- Backpack cover over a robot's main board; 6,000 a year.
- Datum: the back plate's rear face is x = 0, rearward positive; y to the robot's left; z = 0 at the plate's lower edge.
- Plate: 60 mm wide up to z 38, narrowing to 50 at z 52.5. Posts for 2 mm tapping screws at y ±25.3, z 25, ending at x 4.
- Two screw heads on the plate, 3.8 × 1.7 mm, at y ±16, z 2.
- Board: rear face at x 5.6.
- Left side: power plug 13.6 mm high at z 12.5, reaching x 14.6. Right side: USB-C grip 12.35 mm high at z 8.7, close behind the board.
- Aerial lug: y -33 to -26.4, z 38 to 44, up to x 7.3.
- Leg leads leave downward at y ±5.5, x 4.5 to 9.5.
- Carries a rocker switch (panel hole 19.2 × 12.9, 17.1 deep behind, 5.1 proud) and a 3 mm light pipe at y -12.6, z 46.5. Falls mustn't work the switch.

The switch sets the depth. It stands in a well 6 mm deep, so its rocker ends 0.9 mm below the back and a flat desk can't reach it. Behind the panel it needs 17.1 mm, then 2.8 mm of air to the board at 5.6 mm. Together that is 31.5 mm.

The cover is a five-sided ABS box with 2 mm walls, injection moulded. Every opening for plugs, aerial, leg leads and screw heads is a notch in the front rim. The notches draw with the mould, on 4° faces where steel shuts on steel, and the cover slides on over everything already fitted.

The notches round the two screw heads are 2.2 mm deep and 4.8 mm wide at their ends, which leaves 0.5 mm beside and above each head.

The USB notch is centred on the grip, at z 8.7, though it cuts into the bottom wall there. With its middle at z 9.4 it would spare that wall, but its lower face, rising to z 3.0 at the notch's end, would foul the grip's lower edge at z 2.5 by up to 0.5 mm. Centred, it leaves 0.2 mm free above and below the grip at the notch's end, and the bottom wall keeps 1.5 mm at the rim, where the notch is widest.

Two screws go in from behind, down tubes joined to the side walls. They clamp 2 mm of plastic against the posts. A slide forms the top with its two hollows.

CAD program (CadQuery, mm):

```python
"""Controller cover, in the robot's frame: x forward, y left, z up.
The brief's datum lies at x = -29, z = 34 here, and its x runs rearward."""

import math
import cadquery as cq

WAIST_Z = 33
WALL = 2
DRAFT, STEEP, SHUT_OFF = 0.6, 1, 4  # degrees: at seats, elsewhere, and where the mould shuts steel on steel
CLEAR = 2.2
WELL = 4.4
TUBE_D = 7.6
CHEST_BACK = -27
CHEST_LOW = WAIST_Z + 0.5
LOW_SCREWS = [(y, 36) for y in (-16, 16)]
CONTROL_OUTLINE, CONTROL_BACK, CONTROL_STEP = [(24.5, 88.5), (30, 72), (30, CHEST_LOW + 0.5)], -60.5, (-35, 86.5)
CONTROL_DIMPLES = [(-47.5, y) for y in (-11, 11)]
CONTROL_SCREWS = [(y, 59) for y in (-25.3, 25.3)]
SCREW_NOTCH_W, SCREW_NOTCH_DEEP = 4.8, 2.2  # in the cover's bottom rim, round the heads of the back plate's lower screws
MAIN_BOARD, MAIN_BOARD_X, MAIN_BOARD_Z = (42, 47, 1.6), -33, 60  # its x is the robot's -y
SUPPLY_SOCKET = (-15.5, -13.5)
SUPPLY_BODY = (12.8, 13.8, 6)
SUPPLY_LATCH = 3
SWITCH_Z, SWITCH_HOLE, SWITCH_WELL = 64, (19.2, 12.9), (25, 19, 6)  # KCD1 rocker, sunk so that a fall can't work it
STATUS_AT = (12.6, 20.5)
USB_Y = -17.3
USB_NOTCH = (14.4, 6.2)  # takes the 12.35 x 6.5 grip of a USB-C plug; its depth counts from the board
PIPE_HOLE = 3.1
LEAD_GUIDE, LEAD_GUIDE_HALF = (-33.5, -38.5), 5.5  # the eye that holds both leg leads in the middle of the back
AERIAL_AT = (-33, -29.7)
AERIAL_LUG = (72, 78)
FAR = 100


def slope(degrees):
    return math.tan(math.radians(degrees))


def across(x, y=0, z=0):
    """A workplane square to the x axis, with y to its right and z up."""
    return cq.Workplane("YZ", origin=(x, y, z))


def control_plan(top):
    (y0, z0), (y1, z1), low = CONTROL_OUTLINE
    half = [(y0 + (y1 - y0) * (z0 - top) / (z0 - z1), top), (y1, z1), low]
    return half + [(-y, z) for y, z in reversed(half)]


CONTROL_RIM = CHEST_BACK - WALL


def control_notches():
    """Openings in the rim of the controller cover, each with its width, height, centre and depth:
    aerial, battery plug, USB plug, leg leads, lower screw heads."""
    lug_y, supply_z, usb_z, board_top = AERIAL_AT[1], MAIN_BOARD_Z + SUPPLY_SOCKET[1], MAIN_BOARD_Z + USB_Y, MAIN_BOARD_X - MAIN_BOARD[2]
    side = CONTROL_OUTLINE[-1][0]
    lug_low, lug_high = AERIAL_LUG[0] - 4.5, AERIAL_LUG[1] + 0.9
    return [(10.2, lug_high - lug_low, (lug_y + 0.1, (lug_low + lug_high) / 2), AERIAL_AT[0] - 4),
            (8, SUPPLY_BODY[1] + 2.4, (side, supply_z), board_top - SUPPLY_BODY[2] - SUPPLY_LATCH - 0.5),
            (8, USB_NOTCH[0], (-side, usb_z), board_top - USB_NOTCH[1]),
            (2 * (LEAD_GUIDE_HALF + (CONTROL_RIM - LEAD_GUIDE[1]) * slope(SHUT_OFF)), 8, (0, CHEST_LOW + 1), LEAD_GUIDE[1]),
            *((SCREW_NOTCH_W + 2 * SCREW_NOTCH_DEEP * slope(SHUT_OFF), 8, spot, CONTROL_RIM - SCREW_NOTCH_DEEP) for spot in LOW_SCREWS)]


SWITCH_FLOOR = CONTROL_BACK + SWITCH_WELL[2]
STATUS_HOLE = (-STATUS_AT[0], MAIN_BOARD_Z + STATUS_AT[1])


def switch_well(grow=0):
    return cq.Sketch().rect(SWITCH_WELL[0] + 2 * grow, SWITCH_WELL[1] + 2 * grow).vertices().fillet(1.5 + grow)


def screw_tube(y, z, back, front, side):
    """A tube from a box's back wall, joined to its side wall, down which a screw goes."""
    r = TUBE_D / 2
    web_end = math.copysign(side - 0.8 * WALL, y)
    return (
        across(back + WALL)
        .moveTo(y, z - r)
        .lineTo(web_end, z - r)
        .lineTo(web_end, z + r)
        .lineTo(y, z + r)
        .threePointArc((y - math.copysign(r, y), z), (y, z - r))
        .close()
        .extrude(front - back - WALL, taper=DRAFT)
    )


def make_controller_cover():
    step_x, step_z = CONTROL_STEP
    top = CONTROL_OUTLINE[0][1]
    depth = CONTROL_RIM - CONTROL_BACK

    cover = across(CONTROL_RIM).polyline(control_plan(top + 0.7)).close().extrude(-depth, taper=STEEP)
    cover = cover.cut(cq.Workplane("XY", origin=(0, 0, top)).rect(2 * FAR, FAR).extrude(FAR))
    cover = cover.cut(cq.Workplane("XY", origin=(step_x / 2, 0, step_z)).rect(-step_x, 2 * FAR).extrude(FAR))
    cover = cover.cut(
        across(CONTROL_RIM)
        .polyline(control_plan(step_z + 0.3))
        .close()
        .offset2D(-WALL, "intersection")
        .extrude(-(depth - WALL), taper=STEEP)
    )
    cover = cover.cut(
        cq.Workplane("XY", origin=(0, 0, step_z)).pushPoints(CONTROL_DIMPLES).rect(18, 17).extrude(top - step_z)
    )

    tube_length = MAIN_BOARD_X - CONTROL_BACK
    for y, z in CONTROL_SCREWS:
        cover = cover.union(screw_tube(y, z, CONTROL_BACK, MAIN_BOARD_X, CONTROL_OUTLINE[1][0]))
    for y, z in CONTROL_SCREWS:
        cover = cover.cut(across(CONTROL_BACK, y, z).circle((WELL + 0.4) / 2).extrude(tube_length - WALL, taper=DRAFT))
        cover = cover.cut(across(CONTROL_BACK, y, z).circle(CLEAR / 2).extrude(tube_length))

    for width, height, (y, z), end in control_notches():
        cover = cover.cut(across(CONTROL_RIM, y, z).rect(width, height).extrude(end - CONTROL_RIM, taper=SHUT_OFF))

    cover = cover.union(
        across(CONTROL_BACK + WALL, z=SWITCH_Z).placeSketch(switch_well(WALL - 0.4)).extrude(SWITCH_WELL[2], taper=STEEP)
    )
    cover = cover.cut(across(CONTROL_BACK, z=SWITCH_Z).placeSketch(switch_well()).extrude(SWITCH_WELL[2], taper=STEEP))
    cover = cover.cut(across(SWITCH_FLOOR, z=SWITCH_Z).rect(*SWITCH_HOLE).extrude(WALL))
    return cover.cut(across(CONTROL_BACK, *STATUS_HOLE).circle(PIPE_HOLE / 2).extrude(WALL))


result = make_controller_cover()
```
